Twenty wheel centres a year, two for each small combat robot. Each one goes on a gearmotor shaft and carries a silicone tyre, 47 mm outside and 8 mm wide, which is cast round it and mustn't creep or come off sideways.

Take the gearbox's face as zero, in mm. The shaft is 3 in diameter, 2.5 over its flat, and ends at 9.27; the flat starts at 1.2. Shaft diameters scatter between 2.95 and 3. A round pad, 17 across, stands out to 1.2, and two screw heads on it, 3.2 across and 9 apart, reach 2.5. Round the shaft the pad is sunk to 0.6, in a circle 5.6 across.

The motor stalls at 0.11 N m, though the tyre slips at about 0.013. Wheels get knocked hard in fights, and the robot has hardly any mass to spare.

The tyre is soft and won't stick reliably, so the rim has to hold it by shape. Eight T-shaped lugs, with 3 mm necks and 7.5 mm heads, stop it creeping round. A ridge round the middle of the rim stops it sliding sideways.

The hub is printed flat in ABS. To save mass it is hollow, with 0.8 mm faces, a 0.9 mm rim and six spokes, and each cell has a small hole in the outer face.

The D-bore is broached to 3.02 mm, since a press fit in ABS can't follow the scatter of the shafts. The flat drives the wheel, and cyanoacrylate gel keeps it on. The hub slides on until it meets the end of the shaft's flat, which sets its position. A recess 19 mm across and 2 mm deep in the inner face then clears the screw heads by 0.7 mm.

The part in FreeCAD (millimetres):

```python
"""Wheel hub. z runs outward from its inner face, which sits 1.2 mm out from the gearbox's face."""

import math
import FreeCAD as App
import Part
from FreeCAD import Vector

LEAD_IN = 0.3
WHEEL_W = 8
HUB_R = 19
LUGS, LUG_NECK, LUG_HEAD, LUG_UNDER, LUG_R = 8, 3, 7.5, 20.6, 22
HUB_HOLES, HUB_HOLE_D, HUB_HOLE_R = 6, 2.5, 11.5
HUB_PLAY = 0.02  # the bond line on the largest shaft; the D-bore slides on as far as the end of the shaft's flat
RIDGE_R, RIDGE_TOP = 20, 1  # a ridge round the middle of the rim holds the tyre sideways
HUB_RECESS, HUB_NOSE = (19, 2), 4.8  # the inner face clears the gearbox's screws
HUB_SKIN, HUB_RIM, HUB_BOSS, HUB_RIB = 0.8, 0.9, 7, 0.9  # each hole leads into a cell between two spokes
SHAFT_D = 3
SHAFT_FLAT = 2.5
BORE_R, BORE_FLAT = (SHAFT_D + HUB_PLAY) / 2, SHAFT_FLAT - (SHAFT_D - HUB_PLAY) / 2  # the hub's bore, from its axis
O, Z = Vector(0, 0, 0), Vector(0, 0, 1)


def on_circle(r, y):
    """The point at height y on the +x side of a circle round the axis."""
    return Vector(math.sqrt(r**2 - y**2), y, 0)


def hub_outline():
    """The disc with its T-shaped lugs, round which the tyre is cast."""
    neck, head = LUG_NECK / 2, LUG_HEAD / 2
    pitch = 360 / LUGS
    gap_middle = App.Rotation(Z, pitch / 2).multVec(Vector(HUB_R, 0, 0))
    next_lug = App.Rotation(Z, pitch).multVec(on_circle(HUB_R, -neck))
    lug = [
        Part.LineSegment(on_circle(HUB_R, -neck), on_circle(LUG_UNDER, -neck)),
        Part.Arc(on_circle(LUG_UNDER, -neck), on_circle(LUG_UNDER, -(neck + head) / 2), on_circle(LUG_UNDER, -head)),
        Part.LineSegment(on_circle(LUG_UNDER, -head), on_circle(LUG_R, -head)),
        Part.Arc(on_circle(LUG_R, -head), on_circle(LUG_R, 0), on_circle(LUG_R, head)),
        Part.LineSegment(on_circle(LUG_R, head), on_circle(LUG_UNDER, head)),
        Part.Arc(on_circle(LUG_UNDER, head), on_circle(LUG_UNDER, (neck + head) / 2), on_circle(LUG_UNDER, neck)),
        Part.LineSegment(on_circle(LUG_UNDER, neck), on_circle(HUB_R, neck)),
        Part.Arc(on_circle(HUB_R, neck), gap_middle, next_lug),
    ]
    edges = [e.toShape().rotated(O, Z, i * pitch) for i in range(LUGS) for e in lug]
    return Part.Face(Part.Wire(edges))


def hub_body():
    """The hub's outside: its outline, and the ridge round the middle of its rim."""
    rise = RIDGE_R - HUB_R
    foot = RIDGE_TOP / 2 + rise
    middle = WHEEL_W / 2
    disc = hub_outline().extrude(Vector(0, 0, WHEEL_W))
    ridge = [
        Part.makeCone(HUB_R, RIDGE_R, rise, Vector(0, 0, middle - foot)),
        Part.makeCylinder(RIDGE_R, RIDGE_TOP, Vector(0, 0, middle - RIDGE_TOP / 2)),
        Part.makeCone(RIDGE_R, HUB_R, rise, Vector(0, 0, middle + RIDGE_TOP / 2)),
    ]
    return disc.multiFuse(ridge).removeSplitter()


def hub_cells():
    """The cells between the spokes, clear of the boss and of the wall round the recess."""
    cells = Part.makeCylinder(HUB_R - HUB_RIM, WHEEL_W - 2 * HUB_SKIN, Vector(0, 0, HUB_SKIN))
    cells = cells.cut(Part.makeCylinder(HUB_BOSS / 2, WHEEL_W))
    cells = cells.cut(Part.makeCylinder(HUB_RECESS[0] / 2 + HUB_RIB, HUB_RECESS[1] + HUB_SKIN))
    rib = Part.makeBox(HUB_R, HUB_RIB, WHEEL_W, Vector(0, -HUB_RIB / 2, 0))
    for i in range(HUB_HOLES):
        cells = cells.cut(rib.rotated(O, Z, i * 360 / HUB_HOLES))
    return cells.rotated(O, Z, 180 / HUB_HOLES)


def hub_bore():
    """The section of the gearmotor's D-shaft, with the bond line."""
    lead_in = Part.makeCone(BORE_R + LEAD_IN, BORE_R, LEAD_IN)
    bore = lead_in.fuse(Part.makeCylinder(BORE_R, WHEEL_W - LEAD_IN, Vector(0, 0, LEAD_IN)))
    # The lead-in spares the flat, whose end is the stop
    flat = Part.makeBox(SHAFT_D, 2 * SHAFT_D, WHEEL_W, Vector(BORE_FLAT, -SHAFT_D, 0))
    return bore.cut(flat)


hub = hub_body().cut(hub_cells())

hole = Part.makeCylinder(HUB_HOLE_D / 2, HUB_SKIN, Vector(HUB_HOLE_R, 0, WHEEL_W - HUB_SKIN))
for i in range(HUB_HOLES):
    hub = hub.cut(hole.rotated(O, Z, i * 360 / HUB_HOLES))

recess = Part.makeCylinder(HUB_RECESS[0] / 2, HUB_RECESS[1])
recess = recess.cut(Part.makeCylinder(HUB_NOSE / 2, HUB_RECESS[1]))
hub = hub.cut(recess)

hub = hub.cut(hub_bore())

result = hub.removeSplitter()
Part.show(result)
```
